The lifting screw of a small AGV stands on a thrust ball bearing, and this part carries that bearing on a 15 mm aluminium plate. The plate has a 44 mm bore on the screw's axis; from below, a worm gearbox fills its first 4 mm with a spigot and offers four M6 threads on a 60 mm circle, in line with clearance holes in the plate. The bearing measures 12 x 26 x 9 mm, and the screw's 26 mm collar rests on it with its underside 13 mm above the plate. A 12 mm journal runs down into the gearbox, whose own bearings guide the screw. The lift is rated for 1.5 kN downwards and limited to 3 kN. Five a year are needed.

Everything here is concentric with the screw, so the housing is turned from 6061-T6. A 43.96 mm spigot, 10 mm long, centres it in the plate's bore and stays 1 mm short of the gearbox's spigot.

The bearing's ledge lies 4 mm above the plate, since 4 + 9 = 13 mm brings the bearing up to the collar. At 3 kN the ring of ledge between 16 and 26 mm diameter sees about 9 MPa. The 16 mm bore clears the journal by 2 mm all round.

The bearing's pocket is 26.4 mm wide. That play is deliberate: the gearbox guides the screw, and a tight pocket would guide it a second time. The boss ends at 12 mm, 1 mm below the turning collar.

The flange is 76 mm across and 8 mm thick. Its four clearance holes let long M6 screws clamp housing, plate and gearbox together.

CAD program (FreeCAD, mm):

```python
"""Thrust housing. Carries the lead screw's thrust bearing on the middle plate."""

import math
import FreeCAD as App
import Part
from FreeCAD import Vector

MID_Z, MID_T = 231, 15
MID_TOP = MID_Z + MID_T
HOUSING_BORE, HOUSING_D, HOUSING_T, HOUSING_SPIGOT, HOUSING_BOSS, HOUSING_H, HOUSING_PCD = 44, 76, 8, 10, 40, 12, 60
THRUST, THRUST_Z, LEDGE_BORE = (12, 26, 9), 250, 16  # bearing 51101; both its rings are backed under the balls
CLEAR = {3: 3.4, 4: 4.5, 5: 5.5, 6: 6.6, 8: 9, 10: 11}
LEAD_IN = 0.5
SIDES = (1, -1)


def square(pitch_x, pitch_y=None):
    return [(i * pitch_x / 2, j * (pitch_y or pitch_x) / 2) for i in SIDES for j in SIDES]


def bolt_circle(d):
    return square(d / math.sqrt(2))


def turned(*profile):
    """The half section (radius, z) of a round piece."""
    points = [Vector(r, 0, z) for r, z in profile]
    return Part.Face(Part.makePolygon(points + points[:1]))


spigot, thrust, bore, ledge, low = HOUSING_BORE / 2 - 0.02, THRUST[1] / 2 + 0.2, LEDGE_BORE / 2, THRUST_Z - MID_TOP, -HOUSING_SPIGOT
half = turned((bore, low), (spigot - 1, low), (spigot, low + 1), (spigot, 0), (HOUSING_D / 2, 0), (HOUSING_D / 2, HOUSING_T), (HOUSING_BOSS / 2, HOUSING_T),
              (HOUSING_BOSS / 2, HOUSING_H), (thrust + LEAD_IN, HOUSING_H), (thrust, HOUSING_H - LEAD_IN), (thrust, ledge), (bore, ledge))
housing = half.revolve(Vector(0, 0, 0), Vector(0, 0, 1), 360)
housing = housing.cut([Part.makeCylinder(CLEAR[6] / 2, HOUSING_T, Vector(x, y, 0)) for x, y in bolt_circle(HOUSING_PCD)])

result = housing
Part.show(result)
```
